A torch head tilts between the two cheeks of a fork; a reducer holds one side, and this part carries the bearing on the other. Measured inward from the cheek's outer face along the tilt axis, the cheek has a 44 mm bore 22 mm long and four M4 threads on a 55 mm circle at 45°, and a ball bearing of 40 x 62 x 12 mm, already pressed into the head, lies from 23 to 35 mm; the part has to go in from outside after the head is in place, and come out again for service. An M6 stop screw with a 10 mm head sits 38 mm from the axis on the outer face, a cover leaves 13 mm of room there, the load is about 120 N and always points the same way relative to the fork, and 20 are made a year.

Since the head is already between the cheeks, the axle has to be a stub that slides in from outside. I turn it from S235, with both seats and the flange in one chucking so that they run true to each other.

The seats are 43.96 mm in the cheek and 39.98 mm in the bearing, both slip fits. The load doesn't turn relative to the stub, so the inner ring has no reason to creep, and the bearing can float sideways. Nothing is pressed in, so no assembly force passes through the head into the reducer.

The flange is 64 mm across, 1 mm clear of the stop screw's head. It is 5 mm thick, and with M4 heads on top it stands 9 mm high in the 13 mm of room. An M10 thread in its face takes a puller.

The model, in FreeCAD:

```python
"""Tilt axle."""

import math
import FreeCAD as App
import Part
from FreeCAD import Vector

FORK = (120, 100, 175)
FORK_GAP = 76
HEAD_W = 74
AXLE_D, AXLE_FLANGE, AXLE_CIRCLE, AXLE_BEARING = 44, (64, 5), 55, (40, 62, 12)  # a stub in the cheek, and a 6908 in the head
PITCH = {3: 0.5, 4: 0.7, 5: 0.8, 6: 1, 8: 1.25, 10: 1.5, 12: 1.75, 20: 2.5}
CLEARANCE = {3: 3.4, 4: 4.5, 5: 5.5, 6: 6.6, 8: 9, 10: 11, 12: 13.5}
SLIP = 0.02


def polar(radius, angle):
    return radius * math.cos(math.radians(angle)), radius * math.sin(math.radians(angle))


def ring(d, z, count=4, start=45):
    return [Vector(*polar(d / 2, start + 360 * k / count), z) for k in range(count)]


def drilled(spots, d, depth):
    return [Part.makeCylinder(d / 2, depth, spot) for spot in spots]


def tapped(spots, m, depth):
    pitch = PITCH[m]
    return drilled(spots, m, depth) + drilled(spots, round(m - pitch + 0.01, 1), depth + 3 * pitch)


def half_section(points):
    corners = [Vector(x, 0, z) for x, z in points]
    return Part.Face(Part.makePolygon(corners + corners[:1]))


FORK_CHEEK = (FORK[0] - FORK_GAP) / 2
AXLE_L, AXLE_R, JOURNAL_R = (FORK[0] - HEAD_W) / 2 + AXLE_BEARING[2], AXLE_D / 2 - SLIP, (AXLE_BEARING[0] - SLIP) / 2  # both slip in: the bearing floats, and its load stands still on the stub
AXLE_OUTLINE = [(AXLE_FLANGE[0] / 2, -AXLE_FLANGE[1]), (AXLE_FLANGE[0] / 2, 0), (AXLE_R, 0), (AXLE_R, FORK_CHEEK - 1), (AXLE_R - 1, FORK_CHEEK), (JOURNAL_R, FORK_CHEEK), (JOURNAL_R, AXLE_L - 1), (JOURNAL_R - 1, AXLE_L)]
AXLE_SPOTS = ring(AXLE_CIRCLE, -AXLE_FLANGE[1])

axle = half_section([(0, -AXLE_FLANGE[1]), *AXLE_OUTLINE, (0, AXLE_L)]).revolve(Vector(0, 0, 0), Vector(0, 0, 1), 360)
holes = drilled(AXLE_SPOTS, CLEARANCE[4], AXLE_FLANGE[1])
holes += tapped([Vector(0, 0, -AXLE_FLANGE[1])], 10, 16)  # for a puller

result = axle.cut(holes).removeSplitter()
Part.show(result)
```
